We need 150 a year of the front lower half of a drone's fuselage, which keeps rain off the electronics and carries no arm load. Measured from the centreline (x), rearward from amid the rotors (y) and up from the ground (z), it hangs from M3 screws at x ±41.5, y -106 and -88 under a plate at z 84, and at ±38, -198 under one at z 136; arm brackets leave its sides at y -152 to -115, z 86 to 136, with screws beneath at ±41.5, y -147 and -120. Covers meet it at z 154, 80 wide at y -262 and 105 from y -200, with M2.5 screws at z 147.5, y -190, -142, -120 and -92; the rear bay starts at y -80, two 15 mm sensors face forward at ±31, y -250, z 143.5, and a 37 mm gimbal drive passes up at 0, -234, above an arm that turns at 67 mm radius below z 128.

At 150 a year a shell this size suits sintering: PA12, 1.4 mm thick and painted.

The turning gimbal arm sets the shape. The nose is a shallow chin with its floor at z 130, 2 mm above the arm. The deep belly, down to z 78.5, starts only at y -163, about 4 mm behind the arm's sweep. A 42 mm hole in the chin passes the drive.

Bosses 8 mm across take M3 inserts. The bracket windows have 0.5 mm of room all round, and 7 mm holes below let a driver reach the bracket screws. The sensors sit in recesses at the chin's corners, on floors as thick as the walls. Six slots of 22 x 3 mm in the belly drain and vent it. Screws pass through the sides into the covers, so the shell itself needs no side threads.

The model, in build123d:

```python
"""Lower shell."""

import functools
import math
from build123d import *

FRONT_PIVOT = (90, -139)
CLEAR = {2.5: 2.9, 3: 3.4}  # clearance holes
INSERT_D, INSERT_L = {2.5: 3.5, 3: 4}, 4
WALL, SEAM = 1.4, 0.3
NOSE_Y = -262
FLARE_Y = -200
STEP_Y = -80
TAIL_Y = 203
THROAT_Y, BELLY_Z = -163, 78.5
CHIN_Z, CHIN_EDGE, SHOULDER_Z = 130, 4, 154
NOSE_HALF, NOSE_R, BODY_HALF, TAIL_HALF, TAIL_CORNER = 40, 19, 52.5, 51, 11
TUMBLE, BILGE = 2, 6  # the sides lean in below the shoulder; chamfer of the belly
DECK_SLOPE = 5
EYE_X = 31
EYE_Z = 143.5
EYE_SIZE = 15
EYE_FLOOR_Y = -250
EYE_LEAD_AT = (29, -251.6)
COVER_SCREW_Z = 147.5
COVER_SCREW_X = (50, 53)
TOP_COVER_SCREW_Y, LATCH_COVER_SCREW_Y = (-190, -142), (-120, -92)
VENT_Y, VENT_X, VENT = (-135, -66, 37, 170), (6, 14, 22), (3, 22)  # slots in the belly that vent and drain it
PLATE_T = 2
FLOOR_Z = 86
ROOF_Z = 136
FRAME_SCREW_X = 41.5
SHELL_SCREWS = [(x, y) for y in (-106, -88) for x in (-FRAME_SCREW_X, FRAME_SCREW_X)]
NOSE_SCREWS = [(-38, -198), (38, -198)]
ROOT_SCREW_IN = 5
FRONT_ROOT_Y = (-13, 24)
YAW_Y = -234
YAW_WELL_D = 42
LOWER_PLATE_Z = FLOOR_Z - PLATE_T
ADD, CUT, KEEP = Mode.ADD, Mode.SUBTRACT, Mode.INTERSECT


def both_sides(points):
    """The corners of one half of an outline, and their mirror image."""
    return [*points, *[(-p[0], *p[1:]) for p in reversed(points)]]


def inset(points, by):
    """An anticlockwise outline moved inward."""
    moved = []
    for a, p, b in zip([points[-1], *points], points, [*points[1:], points[0]]):
        u, w = (Vector(*p[:2]) - Vector(*a[:2])).normalized(), (Vector(*b[:2]) - Vector(*p[:2])).normalized()
        shift = Vector(-u.Y - w.Y, u.X + w.X) * (by / (1 + u.dot(w)))
        moved.append((p[0] + shift.X, p[1] + shift.Y, *[max(r - by, 0.5) for r in p[2:]]))
    return moved


def outline(points):
    """A sketch through corners (x, y), or (x, y, radius) where the corner is rounded."""
    corners = []
    for a, p, b in zip([points[-1], *points], points, [*points[1:], points[0]]):
        at = Vector(*p[:2])
        u, w = (Vector(*a[:2]) - at).normalized(), (Vector(*b[:2]) - at).normalized()
        half, r = math.radians(u.get_angle(w)) / 2, sum(p[2:])
        corners.append([at + u * (r / math.tan(half)), at + (u + w).normalized() * (r / math.sin(half) - r), at + w * (r / math.tan(half))] if r else [at])
    with BuildSketch() as sketch:
        with BuildLine():
            for corner, following in zip(corners, [*corners[1:], corners[0]]):
                if len(corner) == 3:
                    ThreePointArc(*corner)
                if (following[0] - corner[-1]).length > 1e-6:
                    Line(corner[-1], following[0])
        make_face()
    return sketch.sketch


def rect(width, height, at=(0, 0), r=0):
    return outline([(at[0] + i * width / 2, at[1] + j * height / 2, r) for i, j in ((1, -1), (1, 1), (-1, 1), (-1, -1))])


def slot(length, width, at=(0, 0), angle=0):
    with BuildSketch() as sketch:
        with Locations(at):
            SlotOverall(length, width, rotation=angle)
    return sketch.sketch


def prism(sketch, start, end, axis="z", mode=ADD):
    """Extrudes a sketch between two places along an axis; it is drawn in (x, y), (x, z) or (y, z)."""
    low, high = sorted((start, end))
    plane = {"x": Plane.YZ.offset(low), "y": Plane.XZ.offset(-high), "z": Plane.XY.offset(low)}[axis]
    extrude(plane * sketch, high - low, dir=plane.z_dir, mode=mode)


def block(x, y, z, mode=ADD):
    prism(rect(abs(x[1] - x[0]), abs(y[1] - y[0]), (sum(x) / 2, sum(y) / 2)), *z, mode=mode)


def rods(d, start, end, spots=((0, 0),), axis="z", mode=ADD):
    with BuildSketch() as sketch:
        with Locations(*spots):
            Circle(d / 2)
    prism(sketch.sketch, start, end, axis, mode)


def holes(d, start, end, spots=((0, 0),), axis="z"):
    rods(d, start, end, spots, axis, CUT)


def ruled(levels):
    """A faceted solid through (height, corners) levels. A height (y, z) is a deck that falls toward the tail."""
    sections = []
    for height, points in levels:
        if isinstance(height, tuple):
            tilt = math.radians(DECK_SLOPE)
            plane = Plane((0, *height), (1, 0, 0), (0, math.sin(tilt), math.cos(tilt)))
            sections.append(plane * outline([(p[0], (p[1] - height[0]) / math.cos(tilt), *p[2:]) for p in points]))
        else:
            sections.append(Plane.XY.offset(height) * outline(points))
    with BuildPart() as part:
        loft([s.face() for s in sections], ruled=True)
    return part.part


SHOULDER = both_sides([(NOSE_HALF, NOSE_Y, NOSE_R), (BODY_HALF, FLARE_Y), (BODY_HALF, STEP_Y), (TAIL_HALF, TAIL_Y - TAIL_CORNER), (TAIL_HALF - TAIL_CORNER, TAIL_Y)])
FRONT_ROOT = [FRONT_PIVOT[1] + y for y in FRONT_ROOT_Y]


def root_screws(root_y):
    return [(x, y) for x in (FRAME_SCREW_X, -FRAME_SCREW_X) for y in (root_y[0] + ROOT_SCREW_IN, root_y[1] - ROOT_SCREW_IN)]


@functools.cache
def hull(wall=0):
    """The fuselage below the shoulder; with a wall, the room inside it."""
    waist = CHIN_Z + CHIN_EDGE
    chin = [(CHIN_Z + wall, inset(SHOULDER, CHIN_EDGE + 0.4 * wall)), (waist + 0.4 * wall, inset(SHOULDER, wall)), (SHOULDER_Z + wall, inset(SHOULDER, wall))]
    belly = both_sides([(BODY_HALF - BILGE, THROAT_Y), (BODY_HALF, THROAT_Y + BILGE), *SHOULDER[2:5]])
    levels = [(BELLY_Z + wall, inset(belly, TUMBLE + BILGE + 0.4 * wall)), (BELLY_Z + BILGE + 0.4 * wall, inset(belly, TUMBLE + wall)), (waist + 0.4 * wall, inset(belly, wall))]
    with BuildPart() as part:
        add(ruled(chin))
        add(ruled(levels))
    return part.part


def between(y0, y1):
    block((-60, 60), (y0, y1), (0, 250), KEEP)


def belly_features(screws, root_y, *vents):
    """Bosses under the lower plate, windows for a pair of forks, holes for their screws, and vents."""
    rods(8, BELLY_Z + 1, LOWER_PLATE_Z, [(x, y) for x, y in screws])
    holes(INSERT_D[3], LOWER_PLATE_Z - INSERT_L - 0.5, LOWER_PLATE_Z, screws)
    block((-60, 60), (root_y[0] - 0.5, root_y[1] + 0.5), (FLOOR_Z - 0.5, ROOF_Z + 0.5), CUT)
    holes(7, BELLY_Z, LOWER_PLATE_Z, root_screws(root_y))
    for x in VENT_X:
        for at in [(side * x, y) for side in (-1, 1) for y in vents]:
            prism(slot(VENT[1], VENT[0], at, 90), BELLY_Z, BELLY_Z + WALL, mode=CUT)


with BuildPart() as part:
    add(hull())
    add(hull(WALL), mode=CUT)
    with BuildPart() as eyes:
        for side in (-1, 1):
            block((side * (EYE_X - EYE_SIZE / 2 - 2.1), side * 50), (NOSE_Y, EYE_FLOOR_Y + WALL), (CHIN_Z, SHOULDER_Z))
        add(hull(WALL / 2), mode=KEEP)
    between(NOSE_Y, STEP_Y - SEAM / 2)
    for side in (-1, 1):
        prism(rect(30, EYE_SIZE + 1.6, (side * (EYE_X - EYE_SIZE / 2 + 14.5), EYE_Z), 1), NOSE_Y, EYE_FLOOR_Y, "y", CUT)
        screws = [(y, COVER_SCREW_Z) for y in TOP_COVER_SCREW_Y + LATCH_COVER_SCREW_Y]
        rods(7, *[side * x for x in COVER_SCREW_X], screws, "x")
        holes(CLEAR[2.5], *[side * x for x in COVER_SCREW_X], screws, "x")
    holes(3, EYE_Z, SHOULDER_Z + 2, [(side * EYE_LEAD_AT[0], EYE_LEAD_AT[1]) for side in (-1, 1)])
    holes(YAW_WELL_D, CHIN_Z, CHIN_Z + WALL, [(0, YAW_Y)])
    rods(8, CHIN_Z + 1, ROOF_Z, NOSE_SCREWS)
    holes(INSERT_D[3], ROOF_Z - INSERT_L - 0.5, ROOF_Z, NOSE_SCREWS)
    belly_features(SHELL_SCREWS, FRONT_ROOT, VENT_Y[0])

result = part.part
```
